The user's thighs lean on a firm pad at the rear of a leg-training machine. This part is the pad's replaceable skin.

- It goes over a finished block of foam on plywood: 560 × 260 mm, corners of 21 mm radius, front edges rounded to 12 mm and back edges to 3 mm.
- The block's back has a ledge round its rim, 17 mm wide and 2 mm deep. The raised middle, 526 × 226 mm, sits on steel plates, and nothing may lie between them.
- From the ledge to the block's front face is 57 mm.
- It can be fixed to the ledge with upholstery staples, 12.8 mm wide.
- Load: 800 N from the thighs, with rubbing at every repetition.
- Sweat and daily disinfectant. No seams on the front or sides.
- 300 a year.

Daily wiping and rubbing rule out open cloth, so the cover is vinyl-coated cloth, 1 mm thick. It is cut as one flat piece, stretched over the block and stapled behind. With no seams, nothing rubs the thighs or lets sweat into the foam.

The block's rounded corners and edges let the sheet stretch round them without sewing. The finished pad measures 562 × 262 mm.

At the back the cover turns in 18 mm from the pad's outline and ends at the raised middle. That fills the ledge and gives the 12.8 mm staples a full strip to hold. The ledge is 2 mm deep and the cloth takes 1 mm of it, which leaves room for the staples' crowns. The board then sits flat on its steel plates, and the cover isn't pinched or worn there.

CAD program (FreeCAD, mm):

```python
"""Thigh cover."""

import FreeCAD as App
import Part
from FreeCAD import Vector

PAD_EDGE = 13
BOARD_EDGE = 3
VINYL = 1
WRAP = 18
REBATE = 2
THIGH, PAD_R = (562, 262, 60), 22


def slab(pad, inset, low, high):
    length = pad[0] - 2 * inset
    width = pad[1] - 2 * inset
    box = Part.makeBox(
        length, width, high - low, Vector(-length / 2, -width / 2, low)
    )
    uprights = [
        e for e in box.Edges if abs(e.tangentAt(e.FirstParameter).z) > 0.99
    ]
    return box.makeFillet(PAD_R - inset, uprights)


def cushion(pad, skin):
    """The whole pad, less a skin all round."""
    low = REBATE - VINYL + skin
    body = slab(pad, skin, low, pad[2] - skin)
    bottom = min(body.Faces, key=lambda f: f.CenterOfMass.z)
    body = body.makeFillet(BOARD_EDGE + VINYL - skin, bottom.Edges)
    top = max(body.Faces, key=lambda f: f.CenterOfMass.z)
    return body.makeFillet(PAD_EDGE - skin, top.Edges)


pad = THIGH

result = (
    cushion(pad, 0)
    .cut(cushion(pad, VINYL))
    .cut(slab(pad, WRAP, 0, REBATE))
)
Part.show(result)
```
